The bevel gears in a robot's wrist are fitted through a 170 mm bore in its front, and this part closes that bore against water while letting grease be filled and drained without opening it. The bore lies in a machined face 226 mm across, 240 mm in front of the wrist's tilt axis, with solid iron round it. The robot's hand swings past the opening on a radius of 285 mm about the tilt axis; the cover bears no load beyond slight grease pressure, and 30 are needed a year.

The swinging hand limits the thickness. With a 10 mm flange, 220 mm across, the rim comes to 273 mm from the tilt axis and the screw heads to at most 278, inside the 285 mm. A 20 mm flange would put the heads at 288, and the hand would strike them.

The cover is a disc turned from C45. A spigot of 169.9 mm enters the bore by 6 mm and centres it, and the flat rim seals on the iron with liquid gasket. Six M8 screws on a 196 mm circle hold it.

Two M16 x 1.5 holes lie opposite each other on a 110 mm circle, one to fill and one to drain. Flange and spigot together give them 16 mm of length, enough for a 10 mm taper plug that ends flush. A plug with a head would stand out toward the hand. The outside is painted.

The model, in build123d:

```python
"""Window cover. Its outer face is z = 0, 250 mm in front of the tilt axis, and z runs inward, toward that axis."""

import math
from typing import NamedTuple
from build123d import *

def polar(r, angle, centre=(0, 0)):
    return centre[0] + r * math.cos(math.radians(angle)), centre[1] + r * math.sin(math.radians(angle))


def ring(d, count, start=0, centre=(0, 0)):
    """Points of a bolt circle."""
    return [polar(d / 2, start + 360 * k / count, centre) for k in range(count)]


class Turned(NamedTuple):
    """A round piece along z from 0: steps of (diameter, where the step ends), outside and inside."""
    outside: list
    inside: list = []
    edge: float = 0.5  # chamfer of every outside corner

    @property
    def length(self):
        return self.outside[-1][1]


PITCH = {3: 0.5, 4: 0.7, 6: 1, 8: 1.25, 10: 1.5, 12: 1.75, 16: 2, 20: 2.5, 24: 3}
CLEAR = {3: 3.2, 4: 4.5, 6: 6.6, 8: 9, 10: 11, 12: 13.5, 16: 17.5, 20: 22, 24: 26}  # ISO 273
GREASE_PLUG = (16, 1.5, 10)
WINDOW_D = 170
WINDOW_SCREWS = ring(196, 6, 30)
WINDOW_PLUGS = ring(110, 2, 90)
WINDOW_COVER = Turned([(220, 10), (WINDOW_D - 0.1, 16)], edge=1)
WAYS = {"+X": (1, 0, 0), "-X": (-1, 0, 0), "+Y": (0, 1, 0), "-Y": (0, -1, 0), "+Z": (0, 0, 1), "-Z": (0, 0, -1)}
SKETCH_PLANES = {"X": Plane.YZ, "Y": Plane.XZ, "Z": Plane.XY}


def point(way, level, at=(0, 0)):
    return Vector(*{"X": (level, at[0], at[1]), "Y": (at[0], level, at[1]), "Z": (at[0], at[1], level)}[way[-1]])


def put(way, level, at=(0, 0), spin=0):
    """The place of a round piece whose z points this way, and whose x points to the angle spin of the sketch."""
    return Plane(point(way, level, at), point(way, 0, polar(1, spin)), WAYS[way]).location


def outline(corners):
    """A polygon; a third number rounds that corner."""
    spots = [Vector(*c[:2]) for c in corners]
    turns = []
    for k, corner in enumerate(corners):
        here = spots[k]
        back, on_ = (spots[k - 1] - here).normalized(), (spots[(k + 1) % len(spots)] - here).normalized()
        if len(corner) < 3:
            turns.append((here, None, here))
            continue
        half = math.radians(back.get_angle(on_)) / 2
        leg = corner[2] / math.tan(half)
        turns.append((here + back * leg, here + (back + on_).normalized() * (corner[2] / math.sin(half) - corner[2]), here + on_ * leg))
    edges = []
    for (start, middle, end), following in zip(turns, turns[1:] + turns[:1]):
        if middle is not None:
            edges.append(Edge.make_three_point_arc(start, middle, end))
        edges.append(Edge.make_line(end, following[0]))
    return Face(Wire(edges))


def half(way, corners, at=(0, 0)):
    """A half section of (radius, level) points, to be revolved about the line that runs this way through the point at."""
    radial, along = SKETCH_PLANES[way[-1]].x_dir, Vector(WAYS["+" + way[-1]])
    return outline(corners).moved(Plane(point(way, 0, at), radial, radial.cross(along)).location)


def contour(steps, edge, inside=False):
    """(radius, z) along one side of a stepped round piece, with its outside corners chamfered."""
    sign, points, start = -1 if inside else 1, [], 0
    for k, (d, end) in enumerate(steps):
        for z, neighbour, inward in ((start, k - 1, 1), (end, k + 1, -1)):
            proud = d > 0 and edge and (not 0 <= neighbour < len(steps) or sign * (d - steps[neighbour][0]) > 2 * edge)
            points += [(d / 2 - sign * edge, z), (d / 2, z + inward * edge)][::inward] if proud else [(d / 2, z)]
        start = end
    return points


def lathed(piece):
    """The half section of a Turned piece."""
    inside = contour(piece.inside, piece.edge, True) if piece.inside else [(0, 0), (0, piece.length)]
    return half("Z", contour(piece.outside, piece.edge) + inside[::-1])


class Holes(NamedTuple):
    """Holes from a face at that level: "drill", "ream", or "tap" with d the thread."""
    name: str
    way: str
    level: float
    points: list
    d: float
    depth: float
    kind: str = "drill"
    pitch: float = 0  # of a fine thread

    def shapes(self):
        shape = Solid.make_cylinder(self.d / 2, self.depth + 0.5, Plane.XY.offset(-self.depth))
        return [shape.moved(put(self.way, self.level, at)) for at in self.points]

    def threads(self):
        ends = [(point(self.way, self.level, at), Vector(WAYS[self.way]) * self.depth) for at in self.points]
        return [{"male": False, "d": self.d, "pitch": PITCH[self.d], "from": list(mouth), "to": list(mouth - depth)} for mouth, depth in ends]


def cleared(name, way, level, points, thread, depth):
    return Holes(name, way, level, points, CLEAR[thread], depth)


def grease_holes(way, level, points, depth):
    return Holes("grease holes", way, level, points, GREASE_PLUG[0], depth, "tap", GREASE_PLUG[1])


def machine(cuts):
    """Takes the features off the piece that is being built."""
    for cut in cuts:
        add(cut.shapes(), mode=Mode.SUBTRACT, clean=False)


def flange_holes(piece, points, thread, name="flange screws"):
    """Screw holes through the first step of a turned piece."""
    return cleared(name, "-Z", 0, points, thread, piece.outside[0][1] + 1)


def window_cover_cuts():
    return [flange_holes(WINDOW_COVER, WINDOW_SCREWS, 8), grease_holes("-Z", 0, WINDOW_PLUGS, WINDOW_COVER.length + 1)]


piece = WINDOW_COVER
cuts = window_cover_cuts()

with BuildPart() as part:
    revolve(lathed(piece), Axis.Z)
    machine(cuts)

result = part.part
```
